Design the front half of a robot's touch-screen housing. Measured from the display's centre, the visible area is 223 × 126 mm and the panel behind it 235 × 143 × 6 mm, weighing 0.42 kg. A 224 × 12 mm microphone strip lies 82 mm below centre and needs openings. The back half meets this one 9 mm behind the front face, on an outline of 322 × 194 mm with 30 mm corners, centred 7 mm low. Its M3 screws come at (±138, 68), (±138, -82) and (±60, 79), into heat-set inserts 5 mm long, made for 4 mm holes. The back half supports the panel against finger pressure. Staff touch it all day, indoors. 200 sets a year.

The front is what users see and touch, and it needs bosses and a locating rim inside, so it is moulded in ABS with a 2.5 mm wall. The sides have 1.5 degrees of draft from the seam, and the front edge a 1.5 mm chamfer.

Behind the window a rim 2.5 mm high encloses 236 × 144 mm. It centres the panel with 0.5 mm all round while it is glued in. Six 8 mm bosses end at the seam; their 4 mm holes are 6.5 mm deep, which leaves 1.5 mm below each insert. The bosses taper by 1 degree, and small fillets ease their roots.

Nine 7 mm holes at 26 mm pitch open over the microphone strip. Window and holes all run in the mould's pull, so no slides are needed.

The part in build123d (millimetres):

```python
"""Screen bezel."""

from math import radians, tan
from build123d import *

SCREEN_W = 322
SCREEN_H = 194
SCREEN_DROP = 7
SCREEN_R = 30
BEZEL_T = 9
DISPLAY_W, DISPLAY_H, DOTS, DOT_PITCH, DOT_D, DOT_V = 223, 126, 9, 26, 7, -82
SCREEN_SCREWS = [(138, 68), (138, -82), (60, 79)]
CUT = Mode.SUBTRACT
SIDES = (-1, 1)


def slope(angle):
    return tan(radians(angle))


def both(points):
    """The points on the left and on the right."""
    return [(s * p[0], *p[1:]) for p in points for s in SIDES]


def level(z):
    return Plane.XY.offset(z)


def prism(face, plane, start, end):
    """The face, drawn on plane and extruded along its normal from start to end."""
    with BuildPart() as part:
        extrude(plane.offset(start) * face, end - start, dir=plane.z_dir)
    return part.part


def lofted(*sections):
    """A straight-sided solid through (face, plane) pairs."""
    with BuildPart() as part:
        loft([plane * face for face, plane in sections], ruled=True)
    return part.part


def rounded(w, h, r, at=(0, 0)):
    with BuildSketch() as sketch:
        with Locations(at):
            RectangleRounded(w, h, r) if r < min(w, h) / 2 else SlotOverall(max(w, h), min(w, h), rotation=90 * (h > w))
    return sketch.face()


def rod(d, plane, start, end, at=(0, 0)):
    return Solid.make_cylinder(d / 2, end - start, Plane(plane.from_local_coords((*at, start)), plane.x_dir, plane.z_dir))


def screen_outline(inset=0):
    return rounded(SCREEN_W - 2 * inset, SCREEN_H - 2 * inset, SCREEN_R - inset, (0, -SCREEN_DROP))


SCREEN_WALL = 2.5
SCREEN_DRAFT = 1.5
PANEL = (235, 143)


def screen_half(z, inset=0):
    """From the seam to z, with draft."""
    return lofted((screen_outline(inset), level(-BEZEL_T)), (screen_outline(inset + abs(z + BEZEL_T) * slope(SCREEN_DRAFT)), level(z)))


def cones(d, z0, z1, spots):
    """Drafted pins, d across at z0."""
    return [Solid.make_cone(d / 2, d / 2 - abs(z1 - z0) * slope(1), abs(z1 - z0), Plane((*at, z0), z_dir=(0, 0, z1 - z0))) for at in spots]


def bezel_form():
    with BuildPart() as part:
        add(screen_half(0))
        chamfer(part.edges().group_by(Axis.Z)[-1], 1.5)
    return part.part


t, bosses = SCREEN_WALL, both(SCREEN_SCREWS)
with BuildPart() as part:
    add(bezel_form())
    with BuildPart(mode=CUT) as room:
        add(screen_half(-t, t))
        fillet(room.edges().group_by(Axis.Z)[-1], 1)
    add([prism(rounded(PANEL[0] + 4, PANEL[1] + 4, 2.5), Plane.XY, -2 * t, -t), *cones(8, -t, -BEZEL_T, bosses)])
    fillet([e for e in part.edges().filter_by(GeomType.CIRCLE) if abs(e.radius - 4) < 0.01 and abs(e.center().Z + t) < 0.01], 0.8)
    add([rod(4, Plane.XY, -BEZEL_T, -t, at) for at in bosses], mode=CUT)
    add([prism(rounded(PANEL[0] + 1, PANEL[1] + 1, 1), Plane.XY, -2 * t, -t), prism(rounded(DISPLAY_W, DISPLAY_H, 1.5), Plane.XY, -t, 0)], mode=CUT)
    with Locations((0, DOT_V)), GridLocations(DOT_PITCH, 0, DOTS, 1):
        Hole(DOT_D / 2)

result = part.part
```
